Reaction wheels turn a satellite, and each must sit tilted on a flat deck. Two of these supports, side by side, carry one wheel. Datum: the deck's face, midway between the support's two deck screws; x runs along the deck.
- M4 screws come up through the deck at x = ±39.6 mm, reaching 6 mm into the support.
- The wheel's flat base is 120 mm across. Its axis leans 54.7° from upright, towards +x, and its centre lies at x = 14 mm.
- Two M3 screws, 39.6 mm up and down the slope from that centre, hold the base and reach 7.5 mm into the support.
- The base must clear the deck by 3 mm or more.
- The wheel's lead passes between the two supports.
- A wheel weighs about 1 kg, and sees 10 g at launch. It runs at up to 5,000 rpm.
- Yearly need: 400.

Two flat faces at a fixed angle suit a triangle cut from plate. I use 8 mm 6061, laser-cut, which leaves 2 mm beside an M4 thread in its edge. A bent bracket would flex at its bend; this triangle carries the load along its sides.

The base reaches 60 × sin 54.7° = 49 mm below its centre, so a centre 53 mm high leaves 4 mm over the deck. A window lightens the plate and leaves bars 11 mm wide. The laser's edge is not square enough for seats, so sole and slope are milled, and the threads are then cut in a jig. At 10 g each support carries about 50 N, so stiffness matters more than strength. Launch shakes the wheel across the plates too: 50 N at a support's top, 95 mm up, bends its two bars to 50 × 95 / (22 × 8² / 6) = 20 MPa at most, under a tenth of 6061-T6's yield.

The part in build123d (millimetres):

```python
"""Wheel stand. Lies flat: x runs along the deck, y up. A wheel's base is screwed to the slopes of two."""

import math
from build123d import *

METRIC = {3: (0.5, 3.4, 6, 5.5, 2.5), 4: (0.7, 4.5, 8, 7, 3), 5: (0.8, 5.5, 10, 8.5, 4), 6: (1, 6.6, 11, 10, 5), 8: (1.25, 9, 15, 13, 6)}
GRID = 56
WHEEL_PCD = 2 * GRID
SKEW = 54.7
STAND_T = 8
STAND_BAR = 11
STAND_BACK = 45.5
STAND_CENTRE = (14, 53)
STAND_SCREW = WHEEL_PCD / 2 * math.cos(math.radians(45))  # the deck takes screws on a 56 mm grid, and each stand lies along a diagonal of it
UP = (0, 0, 1)
UNDER = (Align.CENTER, Align.CENTER, Align.MAX)


def sin(angle):
    return math.sin(math.radians(angle))


def cos(angle):
    return math.cos(math.radians(angle))


def aim(point, way=UP, x=None):
    return Plane(origin=point, x_dir=x, z_dir=way).location


def drill(mouths, d, depth):
    with Locations(*mouths):
        Cylinder(d / 2, depth, align=UNDER, mode=Mode.SUBTRACT)


def tap(mouths, size, depth, blind=True):
    drill(mouths, size, depth)
    if blind:
        drill(mouths, size - METRIC[size][0], depth + 3 * METRIC[size][0])


centre, down, normal = Vector(*STAND_CENTRE), Vector(cos(SKEW), -sin(SKEW)), Vector(sin(SKEW), cos(SKEW))
with BuildPart() as part:
    with BuildSketch() as frame:
        Polygon((-STAND_BACK, 0), centre + down * (centre.Y / sin(SKEW)), centre - down * (STAND_SCREW + 12), align=None)
        window = offset(frame.sketch, -STAND_BAR, kind=Kind.INTERSECTION, mode=Mode.PRIVATE)
        add(window.face().fillet_2d(3, window.vertices()), mode=Mode.SUBTRACT)
    extrude(amount=STAND_T)
    tap([aim((s * STAND_SCREW, 0, STAND_T / 2), (0, -1, 0)) for s in (-1, 1)], 4, 7.5)
    tap([aim(centre + down * (s * STAND_SCREW) + (0, 0, STAND_T / 2), normal) for s in (-1, 1)], 3, 8.5)

result = part.part
```
